To keep a gripper's fingers parallel, each finger is tied to the frame by a pair of links, one on either side of both, 31 mm between pivot centres. Each pivot is a shoulder screw, 3 mm in diameter with a 16 mm shoulder, that passes through both links and 8 mm of frame or finger; 0.4 mm of end float must remain in all. Neighbouring links and levers leave 5 mm free on each side of the line between the pivots. A 10 N knock on the finger's pad puts up to 20 N along each link. Play at the pivots shows at the fingertips. Four links go into each robot, twenty a year, for indoor use.

Two links share what the shoulder leaves: (16 − 8 − 0.4) / 2 = 3.8 mm each. The link is a flat bar with round ends, the same both ways across, so one part serves all four places.

It is 8 mm wide, within the 10 mm of room, and keeps 2.5 mm of material beside each hole. The weakest section is there: 20 N over (8 − 3.03) × 3.8 = 18.9 mm² is about 1 MPa, so PLA is ample.

I print it flat and solid, so that the layers run along the pull and the holes stand upright. As printed, the holes would be too rough and uncertain for a pivot. Both are reamed to 3.03 mm, which leaves 0.03 mm on the screw's shoulder. A 0.3 mm lead-in on one face lets the screw start easily.

CAD program (CadQuery, mm):

```python
"""Idler link."""

import cadquery as cq

RUN = 0.4  # end float on the screw's shoulder, in all
FRAME_T = 8
PIVOT_L = 16
PIVOT_HOLE, PIVOT_LEAD_IN = 3.03, 0.3  # reamed
LEVER_L = 31
LINK_W = 8
LEVER_T = PIVOT_L - FRAME_T - RUN
LINK_T = LEVER_T / 2
LINK_PIVOTS = [(0, 0), (0, LEVER_L)]

link = (
    cq.Workplane("XY")
    .center(0, LEVER_L / 2)
    .slot2D(LEVER_L + LINK_W, LINK_W, 90)
    .extrude(LINK_T)
)

# Holes for the shoulder screws, with a lead-in on the side that they come from.
link = (
    link.faces(">Z")
    .workplane(origin=(0, 0, 0))
    .pushPoints(LINK_PIVOTS)
    .cskHole(PIVOT_HOLE, PIVOT_HOLE + 2 * PIVOT_LEAD_IN, 90)
)

result = link
```
